Four boom columns stand at the front of a tunnel machine. Each needs a flat seat to bolt down to; please design that seat.

Datum is the centre of its top face, x toward the boom, y across. The column's foot is 500 mm in x by 460 mm in y and 30 mm thick. Six M24 × 55 bolts come down through it: at x −205, y ±60 and ±180, and at x +205, y ±180.

Two of the seats rest on a pair of box beams, side by side, which together measure 500 mm in x. Their long edges are rounded to 40 mm, so the flat tops end at x ±210. The other two rest on two upright walls, 25 mm thick and 460 mm long in y, centred at x ±162.5.

The heaviest boom tips forward with 120 kN m and presses down with 25 kN. Expect water and wet concrete. We need 16 a year.

The seat has to take bolts from above and pass their pull into two different supports, so one plain plate serves both. It is S355, cut to 500 × 460 mm like the foot above it, and welded down. On the box beams its front and rear edges overhang the rounded corners by 40 mm, out of reach of a plain fillet. There the weld must go into the groove under the plate, besides the fillets along its sides.

The bolts reach 55 − 30 = 25 mm into it. A 30 mm plate gives them about one diameter of thread and keeps their ends 5 mm off the beam below, so the holes are tapped and no nuts are needed inside a closed box.

The upright walls are the harder case, as the boom tips about the front wall's outer face, at x +175. The four rear bolts then share 120 kN m / 0.38 m = 316 kN, or 79 kN each. On the upright walls those bolts pull 30 mm outside the support. That bends the plate to 316,000 × 30 / (460 × 30² / 6) = 137 MPa, well inside S355.

Corners are rounded to 20 mm and cut edges broken. A 70 mm hole sits in the middle.

The part in build123d (millimetres):

```python
"""Pedestal pad. The origin is on the boom's slewing axis, at mid-thickness: the centre of the top face is at (-340, 0, 15)."""

import re
from functools import cache
from math import acos, degrees, pi
from build123d import *

LEAD_IN = 1
EDGE_BREAK = 0.5  # on cut edges that hands and hoses meet
CLEAR = {3: 3.4, 4: 4.5, 6: 7, 8: 9, 10: 11, 12: 14, 16: 18, 20: 22, 24: 26}
LUG = 30
COLUMN_AT = -340
FOOT_BOLTS = [(COLUMN_AT + x, y) for x in (-205, 205) for y in (-180, -60, 60, 180) if x < 0 or abs(y) > 100]
S355 = "structural steel S355"
WHITE = "#dcdccb paint"


def outline(corners):
    """A face inside corners, anticlockwise: (x, y) is sharp, (x, y, r) goes round that point at radius r."""
    rings = [(Vector(c[0], c[1]), c[2] if len(c) > 2 else 0) for c in corners]
    sides = []
    for (a, ra), (b, rb) in zip(rings, rings[1:] + rings[:1]):
        out = (b - a).normalized().rotate(Axis.Z, -degrees(acos((ra - rb) / (b - a).length)))
        sides.append((a + out * ra, b + out * rb))
    with BuildSketch(mode=Mode.PRIVATE) as sketch:
        with BuildLine():
            for (start, end), (following, _) in zip(sides, sides[1:] + sides[:1]):
                Line(start, end)
                if (following - end).length > 0.001:
                    TangentArc(end, following, tangent=end - start)
        make_face()
    return sketch.sketch


def rect(x0, x1, y0, y1, r=0):
    return [(x0 + r, y0 + r, r), (x1 - r, y0 + r, r), (x1 - r, y1 - r, r), (x0 + r, y1 - r, r)]


def sized(points, d):
    return [(x, y, d) for x, y in points]


def plate(thickness, corners, holes=(), seats=(), windows=()):
    """A flat piece about z = 0. holes and seats are (x, y, d); seats are bored and have a lead-in on top."""
    rim, openings = outline(corners), [outline(w) for w in windows]
    with BuildPart() as part:
        with BuildSketch(Plane.XY.offset(-thickness / 2)):
            add(rim)
            for opening in openings:
                add(opening, mode=Mode.SUBTRACT)
            for x, y, d in holes:
                with Locations((x, y)):
                    Circle(d / 2, mode=Mode.SUBTRACT)
        extrude(amount=thickness)
        for x, y, d in seats:
            with Locations((x, y, thickness / 2)):
                CounterSinkHole(d / 2, d / 2 + LEAD_IN, counter_sink_angle=90)
    return part.part


def end_faces(part, axis):
    faces = part.faces().filter_by(axis).sort_by(axis)
    return [faces[0], faces[-1]]


def openings_of(faces):
    """The rims of all openings that are larger than a bolt's hole."""
    return [rim for face in faces for rim in face.inner_wires() if round(rim.length / pi) > CLEAR[24]]


def broken(blank, axis=Axis.Z, openings=True):
    """A plate with its cut edges chamfered on both faces; along x, a sawn length with both ends chamfered."""
    with BuildPart() as part:
        add(blank)
        ends = end_faces(part, axis)
        rims = [end.outer_wire() for end in ends] + openings_of(ends) * openings
        chamfer([edge for rim in rims for edge in rim.edges()], EDGE_BREAK)
    return part.part


PIECES = {}


def listed(function, entry):
    name = re.sub(r" m(?=\d)", " M", function.__name__[5:].replace("_", " ").capitalize())
    PIECES[name] = entry
    return cache(function)


def made(material=S355, finish=WHITE):
    """Lists a piece that the shop makes, under its function's name."""
    return lambda function: listed(function, {"folder": function.__name__[5:], "material": material, "finish": finish})


@made()
def make_pedestal_pad():
    return broken(plate(LUG, rect(COLUMN_AT - 250, COLUMN_AT + 250, -230, 230, 20), [*sized(FOOT_BOLTS, 24), (COLUMN_AT, 0, 70)]))


result = make_pedestal_pad()
```
